- A depth camera looks out of the front of a vehicle through this pane, which keeps dust and fingers off it and hides it from view.
- The pane lies at the bottom of a nylon pocket, 134 x 31 mm with 2 mm corners and 18 mm deep.
- The pocket's floor has an opening of 100 x 20 mm in the middle for the camera's view.
- Between pane and floor there is a frame of 0.5 mm foam tape, 4 mm wide, along the pane's edge.
- The camera's face is 3.3 mm behind the pocket floor's front face.
- Somebody may push on it with a thumb: 50 N.
- Temperature 5 to 40 °C, indoors. 120 a year.

The camera must see out while people do not see in, so the pane is smoked acrylic. It is laser cut from 2 mm sheet, which leaves a clean edge and needs no tool at 120 a year.

Acrylic grows by about 0.07 mm per metre and degree. From 20 to 40 °C a pane of this length gains 0.19 mm. Cut to 133.4 x 30.4 mm, it has 0.3 mm free on each side and cannot jam in the pocket.

The thumb's push is carried across the short way. Between the tape's inner edges the span is 22.4 mm; 50 N in the middle of a strip 20 mm wide gives 280 Nmm / 13.3 mm³ = 21 MPa, well below what acrylic bears. The 2 mm corner radius follows the pocket. There are no holes, as the tape holds the pane.

CAD program (FreeCAD, mm):

```python
"""Window."""

import FreeCAD as App
import Part
from FreeCAD import Vector

WINDOW_W = 134
WINDOW_H = 31


def rounded(w, h, r):
    """A face of a rectangle about the origin, its corners rounded."""
    x, y = w / 2, h / 2
    k = r * (1 - 0.5 ** 0.5)  # from the corner's sides to the middle of its arc
    edges = [
        Part.LineSegment(Vector(-x + r, -y, 0), Vector(x - r, -y, 0)),
        Part.Arc(Vector(x - r, -y, 0), Vector(x - k, -y + k, 0), Vector(x, -y + r, 0)),
        Part.LineSegment(Vector(x, -y + r, 0), Vector(x, y - r, 0)),
        Part.Arc(Vector(x, y - r, 0), Vector(x - k, y - k, 0), Vector(x - r, y, 0)),
        Part.LineSegment(Vector(x - r, y, 0), Vector(-x + r, y, 0)),
        Part.Arc(Vector(-x + r, y, 0), Vector(-x + k, y - k, 0), Vector(-x, y - r, 0)),
        Part.LineSegment(Vector(-x, y - r, 0), Vector(-x, -y + r, 0)),
        Part.Arc(Vector(-x, -y + r, 0), Vector(-x + k, -y + k, 0), Vector(-x + r, -y, 0)),
    ]
    return Part.Face(Part.Wire([e.toShape() for e in edges]))


pane = rounded(WINDOW_W - 0.6, WINDOW_H - 0.6, 2).extrude(Vector(0, 0, 2))

result = pane
Part.show(result)
```
